An ultrasonic transducer looks out through a steel plate on a robot. Your part seats it in the plate and keeps it from touching the metal, which would carry its ringing to the receiver beside it. We need 1,800 a year.

Measure from the plate's front. The plate is 2 thick, with two holes of 19 in diameter, 35 apart, one part in each. The transducer is a can 16 in diameter, pushed in from behind on its circuit board; its front stands 2 before the plate, and the board's face is 10 behind the plate's front. The sound leaves through the middle of the can, about 12 wide.

The part goes in by hand from the front, without glue or screws, and must stay there when the board is pulled out. Keep it within 9 of the plate's front. Use is indoors, with occasional knocks.

The part must be soft enough to isolate the can and to snap in by hand, so I mould it in EPDM rubber. Between the 16 mm can and the 19 mm hole there is room for a 1.5 mm sleeve, which keeps metal from metal.

A 26 mm flange rests on the plate's front; at 35 mm pitch two flanges stay 9 mm apart. Behind the plate a bead stands 0.4 mm beyond the hole and holds the part in. From there the tail tapers to its end, 4.5 mm behind the front, and leads it through the hole.

Inside, a shoulder stops 0.3 mm before the can's front, so the board's position isn't forced. The mouth opens from 13 to 14 mm, clear of the sounding area, and stands 7 mm before the plate, where it takes knocks first. The mould parts at the back of the flange, and the small bead strips out of the tool.

The model, in FreeCAD:

```python
"""Bezel. A rubber eye that snaps into the face plate and holds a transducer clear of the metal."""

import math

import FreeCAD as App
import Part
from FreeCAD import Vector

PLATE_T = 2
EYE_D = 19
BEZEL_D, BEZEL_DOME, BEZEL_TUBE_D, BEZEL_H, BEZEL_MOUTH = 26, 3, 17, 7, 14
BEZEL_BEAD, BEZEL_TAIL = 0.4, 4.5
TRANSDUCER_D = 16
TRANSDUCER_H = 12
SONAR_SPACER = 8
BEZEL_SEAT = TRANSDUCER_H - SONAR_SPACER - PLATE_T + 0.3
DOME_R = 9

points = [Vector(x, 0, z) for x, z in (
    (BEZEL_TUBE_D / 2, BEZEL_DOME),
    (BEZEL_TUBE_D / 2 - 0.1, BEZEL_H - 0.4),
    (BEZEL_TUBE_D / 2 - 0.5, BEZEL_H),
    (BEZEL_MOUTH / 2, BEZEL_H),
    (BEZEL_MOUTH / 2 - 0.5, BEZEL_SEAT),
    (TRANSDUCER_D / 2, BEZEL_SEAT),
    (TRANSDUCER_D / 2, 0.3 - BEZEL_TAIL),
    (TRANSDUCER_D / 2 + 0.3, -BEZEL_TAIL),
    (EYE_D / 2 - 0.3, -BEZEL_TAIL),
    (EYE_D / 2 + BEZEL_BEAD, -PLATE_T - 0.7),
    (EYE_D / 2 + BEZEL_BEAD, -PLATE_T - 0.2),
    (EYE_D / 2, -PLATE_T - 0.2),
    (EYE_D / 2, 0),
    (BEZEL_D / 2, 0),
    (BEZEL_D / 2, 0.8),
)]

# The dome bulges outwards between the rim and the tube
start, end = points[-1], points[0]
chord = end - start
sagitta = DOME_R - math.sqrt(DOME_R**2 - (chord.Length / 2)**2)
outward = Vector(chord.z, 0, -chord.x).normalize()
middle = (start + end) * 0.5 + outward * sagitta
dome = Part.Arc(start, middle, end).toShape()

profile = Part.Face(Part.Wire(Part.makePolygon(points).Edges + [dome]))
bezel = profile.revolve(Vector(0, 0, 0), Vector(0, 0, 1), 360)

result = bezel
Part.show(result)
```
